Two parallel shafts in a crawler's gear case need support right beside their spur gears. The origin is the upper shaft's axis, at the plate's face toward the gears.

1. Both shafts are 9.96 mm; the lower one lies 22.5 mm straight below. They turn at 43.5 and 65 rpm, either way, in grease.
2. The gear mesh can load either shaft with 650 N.
3. The case is 33 mm wide, centred on the shafts. Its flat roof is 19.8 mm above the origin and its bottom cover 33 mm below.
4. The roof is 3 mm thick and has two countersunk holes for M3 screws, 11 mm either side of the middle and 3.5 mm behind the face.
5. Another gear turns 7.8 mm behind the face.
6. 150 are needed a year.

The gear behind leaves room for a 7 mm plate and no more. Separate bushes would add fits between the two bores, so the plate itself is the bearing, in phosphor bronze. If one bore takes the whole 650 N, the pressure is 650 / (10 x 6) = 11 MPa, which greased bronze carries at these slow speeds.

I mill the outline and ream both 10 mm bores in one set-up, since their distance sets how the gears mesh. Each bore has a 0.5 mm lead-in at both ends, so that the shafts enter easily.

The plate is 32.94 mm wide. The case's walls line it up and its top edge sits against the roof, so two M3 threads in that edge are enough to hold it. Below the lower bore 4 mm of metal remains, and the plate ends clear of the bottom cover.

The part in CadQuery (millimetres):

```python
"""Gear plate. Bears the upper and the lower shaft beside their spur gears, and sets their centres; origin on the upper shaft's axis, y up, z away from the spur gears."""

import math
import cadquery as cq

SIDES = (-1, 1)
PITCH = {1.6: 0.35, 2: 0.4, 2.5: 0.45, 3: 0.5, 4: 0.7, 5: 0.8, 6: 1, 8: 1.25, 10: 1.5}
LEAD_IN = 0.5
WHEEL_D = 114
AXLE_Z = WHEEL_D / 2
CHANNEL_W = 33
MOTOR_ROOM_TOP = 75
AXLE_D = 10
HELICAL_M = 0.8
HELIX = 45
HELICAL_Z, PINION_Z = 28, 15                                        # teeth on the wheels' axles, and on the lower shaft
HELICAL_R, PINION_R = (HELICAL_M * z / 2 / math.cos(math.radians(HELIX)) for z in (HELICAL_Z, PINION_Z))
SPUR_M = 1
SPUR_Z = 27
SPUR_PINION_Z = 18
LINE_Z = AXLE_Z - HELICAL_R - PINION_R
MOTOR_Z = LINE_Z + SPUR_M * (SPUR_Z + SPUR_PINION_Z) / 2
BLOCK_W = CHANNEL_W - 0.06
BULKHEAD_T = 7
GEAR_PLATE_SCREW_Y = 11


def tap(body, plane, points, m, depth):
    """Blind tapped holes along the plane's normal, with three pitches of core hole below the thread."""
    return (
        body.copyWorkplane(plane)
        .pushPoints(points).circle(m / 2).cutBlind(depth)
        .pushPoints(points).circle((m - PITCH[m]) / 2).cutBlind(depth + 3 * PITCH[m])
    )


top, line = MOTOR_ROOM_TOP - MOTOR_Z, LINE_Z - MOTOR_Z
plate = (
    cq.Workplane("XY", origin=(0, line - 9, 0))
    .box(BLOCK_W, top - line + 9, BULKHEAD_T, centered=(True, False, False))
    .edges("|Z").fillet(1)
)

# For either shaft, with a lead-in at each end.
plate = (
    plate.copyWorkplane(cq.Workplane("XY"))
    .pushPoints([(0, 0), (0, line)]).circle(AXLE_D / 2).cutBlind(BULKHEAD_T)
    .edges("%CIRCLE").edges(cq.selectors.RadiusNthSelector(-1)).chamfer(LEAD_IN)
)

plate = tap(
    plate,
    cq.Workplane("XZ", origin=(0, top, BULKHEAD_T / 2)),
    [(s * GEAR_PLATE_SCREW_Y, 0) for s in SIDES],
    3,
    8,
)

result = plate
```
